Design the pinion that turns a ceiling turntable from a small gearmotor standing on top of the fixed plate. Heights count from that plate's underside, up positive.

The table's gear has 112 teeth of module 2, 20° pressure angle. Its teeth lie between −25 and −16 mm, and its axis is 130 mm from the motor's. Under the gear hangs a rail that turns with it; the rail's top, at −25, sweeps past below the pinion. The plate is 6 mm thick, with a plastic bush in it of 16.03 mm bore, up to +7. The motor's shaft points down, from its face at +20 to its end at +5. It is 8 mm thick, with a flat 3 mm from the axis. A shelf under the motor has its lower face at +18, with a 14 mm hole round the shaft. The pinion goes in from below, and a driver can reach it from the side between plate and shelf.

The motor gives 3.5 N m at 10 rpm, and about 6.4 N m when the table runs against its stops, as it does at the end of every turn. Dry indoor air, little grease. One per product, 300 a year.

The centre distance settles the teeth: 2 × 130/2 − 112 = 18. Eighteen teeth at 20° also need no undercut.

At 6.4 N m the force at the 18 mm pitch radius is 356 N. Over the 8 mm where the two gears overlap, that is about 70 MPa at the tooth root. 42CrMo4 carries this easily without hardening, and blackening is enough indoors. The toothed part is 10 mm thick. Tooth thickness is cut 0.16 mm under nominal for backlash.

The motor sits well above the gear, so the pinion is one piece with a long hub, 41 mm overall. It reaches from −24 to +17, 1 mm clear of the turning rail and 1 mm short of the shelf. The hub is 15.95 mm thick and runs in the bush with 0.08 mm of play, so the bush takes the teeth's side force and not the motor's shaft alone.

The top is bored 8 mm, 15 deep, and takes 12 mm of shaft. An M6 set screw, 6 mm long, at 36 mm from the toothed end bears on the flat, above the plate where a driver reaches it. It has 4 mm of hub wall for its thread and stands 1 mm out of the hub, so it goes in once the hub is through the bush.

The bore is round, so the screw alone carries the torque. An M4 is too small: it holds some 1.7 kN at the shaft's surface, 6.8 N m at best, against 6.4 N m at the end of every turn. The M6 holds some 4 kN, or 16 N m.

The part in build123d (millimetres):

```python
"""Table pinion. Its toothed end is z = 0, 24 mm below the plate's underside; the hub points up."""

import math
from build123d import *

LEAD_IN = 0.5  # chamfer on bores and shaft ends
TABLE_MODULE = 2
TABLE_PINION_TEETH = 18
TABLE_PINION_T, TABLE_PINION_HUB, TABLE_PINION_L, TABLE_PINION_SET = 10, 15.95, 41, 36
SMALL_SHAFT = (8, 15)
BACKLASH = 0.08
UP = (Align.CENTER, Align.CENTER, Align.MIN)


def polar(radius, angle):
    return radius * math.cos(math.radians(angle)), radius * math.sin(math.radians(angle))


def round_bar(d, z0, z1, at=(0, 0), plane=Plane.XY):
    return Solid.make_cylinder(d / 2, z1 - z0, Plane(plane.from_local_coords((*at, z0)), plane.x_dir, plane.z_dir))


def drilled(d, depth, at, along):
    """A blind hole with the drill's point."""
    with BuildPart() as hole:
        with BuildSketch(Plane.XZ):
            Polygon((0, 0), (d / 2, 0), (d / 2, depth), (0, depth + 0.3 * d), align=None)
        revolve(axis=Axis.Z)
    return Plane(at, z_dir=along) * hole.part


def rims(part, *places):
    """The circular edges about z with these (diameter, height)."""
    circles = part.edges().filter_by(GeomType.CIRCLE)
    return [e for e in circles for d, z in places if abs(e.radius - d / 2) < 1e-3 and (e.arc_center - Vector(0, 0, z)).length < 1e-3]


def gear_outline(module, teeth, backlash):
    """Involute teeth of 20 degrees, one of them on +x."""
    pitch_r = module * teeth / 2
    base_r, tip_r, root_r = pitch_r * math.cos(math.radians(20)), pitch_r + module, pitch_r - 1.25 * module
    involute = lambda r: math.degrees(math.tan(a := math.acos(base_r / max(r, base_r))) - a)
    half = lambda r: 90 / teeth - math.degrees(backlash / 2 / pitch_r) + involute(pitch_r) - involute(r)
    flank = (root_r, pitch_r, tip_r) if root_r > base_r else (base_r, pitch_r, tip_r)
    edges = []
    for k in range(teeth):
        mid, step = k * 360 / teeth, 360 / teeth
        for side in (-1, 1):
            edges.append(Edge.make_three_point_arc(*[polar(r, mid + side * half(r)) for r in flank]))
            if root_r < base_r:
                edges.append(Edge.make_line(*[polar(r, mid + side * half(r)) for r in (root_r, base_r)]))
        edges.append(Edge.make_three_point_arc(*[polar(tip_r, mid + side * half(tip_r)) for side in (-1, 0, 1)]))
        edges.append(Edge.make_three_point_arc(*[polar(root_r, mid + a) for a in (half(root_r), step / 2, step - half(root_r))]))
    face = Face(Wire(edges))
    return face if face.normal_at().Z > 0 else -face


with BuildPart() as pinion:
    extrude(gear_outline(TABLE_MODULE, TABLE_PINION_TEETH, 2 * BACKLASH), TABLE_PINION_T)
    Cylinder(TABLE_PINION_HUB / 2, TABLE_PINION_L, align=UP)
    add(drilled(SMALL_SHAFT[0], SMALL_SHAFT[1], (0, 0, TABLE_PINION_L), (0, 0, -1)), mode=Mode.SUBTRACT)
    chamfer(rims(pinion, (TABLE_PINION_HUB, TABLE_PINION_L), (SMALL_SHAFT[0], TABLE_PINION_L)), LEAD_IN)
    add(round_bar(6, 0, TABLE_PINION_HUB, (0, TABLE_PINION_SET), Plane.YZ), mode=Mode.SUBTRACT)  # M6 set screw; it alone carries the torque

result = pinion.part
```
